Each pole of a four-pole changeover relay has one moving contact, which works between two fixed ones. At 1,000,000 relays that makes 4,000,000 a year.

It sits in a 1.1 mm hole in a copper-alloy spring leaf, 0.3 thick and 2.2 wide. From the leaf's middle plane at rest, the normally closed face is 0.75 mm away on one side and the normally open face 1.25 mm on the other. Both fixed contacts are 2.0 in diameter. The contact must touch the first at rest and leave 0.5 mm to the second.

The leaf's carrier swings 2.4°, so the faces do not stay parallel. Contact force is only 0.11 N on the closed side and 0.17 N on the open side.

Duty: 6 A at 230 V AC or 24 V DC, 100,000 times, on either side; also 10 mA at 24 V. Without load, 10 million operations.

Both sides switch the full 6 A, so this is a rivet with two equal contact heads. Silver-nickel is chosen for the arc at 6 A and for 10 mA under a light force; both are to be tested. The blank is cold-headed with one head from extruded and drawn silver-nickel wire, which is ductile enough for the second to be formed once the shank is through the leaf.

- Each head is 0.6 high. With the 0.3 leaf that makes 1.5, and between fixed faces 0.75 + 1.25 = 2.0 apart it leaves the 0.5 gap.
- The heads are 2.0 across, to match the fixed contacts, and stay 0.1 inside the leaf's edges.
- Their rims are rounded to 0.45 around a flat 1.1 across. When the leaf tilts, the faces then meet on a radius and not on a sharp edge.
- The 1.1 shank fills the hole and leaves 0.55 of leaf on each side.

The part in build123d (millimetres):

```python
"""Moving contact."""

from build123d import *

BLADE_T = 0.3
TIP_D = 2.0
TIP_R = 0.45
TIP_SHANK = 1.1
MOVING_H = 0.6


def side(y):
    """The x-z plane at y; it extrudes toward -y."""
    return Plane.XZ.offset(-y)


def outline(plane, corners):
    with BuildSketch(plane) as sketch:
        Polygon(*[c[:2] for c in corners], align=None)
        for u, v, r in (c for c in corners if len(c) == 3 and c[2]):
            fillet(sketch.vertices().sort_by_distance((u, v, 0))[0], r)
    return sketch.sketch


grip = BLADE_T
head_h = MOVING_H
tail_d = TIP_D
tail_h = MOVING_H

g, r = grip / 2, TIP_SHANK / 2
section = [(0, g + head_h), (TIP_D / 2, g + head_h, TIP_R), (TIP_D / 2, g), (r, g), (r, -g),
           (tail_d / 2, -g), (tail_d / 2, -g - tail_h, min(TIP_R, tail_h - 0.1)), (0, -g - tail_h)]
with BuildPart() as rivet:
    revolve(outline(side(0), section), Axis.Z)

result = rivet.part
```
